Passes the force of a control spring to a small hydraulic spool, and limits the spool's lift. Datum: the seat's lower face with the spool down.

- Spool: its end is a spigot 6.02 in diameter and 6 long, starting at the datum. The seat stays on it for life.
- Below: a sleeve with a 14 mm bore, on which the seat rests.
- Spring above: 14 outside, 9 inside, its foot 2 mm over the datum, force up to 350 N.
- Upper stop: a ledge 4 mm above the datum, open to 20 mm inside and walled at 23 mm. The spool must rise exactly 2 mm.
- Force on the ledge up to about 0.55 kN.
- Clean oil; 3,000 a year.

The forces are small. On the upper ledge 0.55 kN spreads over the ring between 20 and 22 mm, 66 mm², which is about 8 MPa. Free-cutting steel is enough without hardening, and the whole seat is turned from bar.

The flange is 22 mm across: wide enough to catch the 20 mm ledge, with 0.5 mm of air to the wall. It is 2 mm thick, so it touches the ledge after exactly 2 mm of lift. The same flange bridges the 14 mm bore below and forms the lower stop.

An 8 mm hub stands inside the spring with 0.5 mm clearance and centres it. The hub rises to 6 mm, the full length of the spigot, so the 6 mm bore grips it with 0.02 mm of interference over its whole length. A small chamfer on top leads the spring on.

The model, in CadQuery:

```python
"""Spring seat."""

import cadquery as cq

SPOOL_SPIGOT = 6
SEAT_D = 22
SEAT_THICK = 2
SEAT_HEIGHT = 6
CONTROL_SPRING = dict(wire=2.5, outer=14, active_coils=6, free_length=30.5, fitted_length=27.5)

SEAT_PILOT = CONTROL_SPRING["outer"] / 2 - CONTROL_SPRING["wire"] - 0.5

seat = (
    cq.Workplane("XY")
    .circle(SEAT_D / 2)
    .extrude(SEAT_THICK)
    .faces(">Z")
    .workplane()
    .circle(SEAT_PILOT)
    .extrude(SEAT_HEIGHT - SEAT_THICK)
    .faces(">Z")
    .edges()
    .chamfer(0.5)
    .faces(">Z")
    .workplane()
    .hole(SPOOL_SPIGOT)
)

result = seat
```
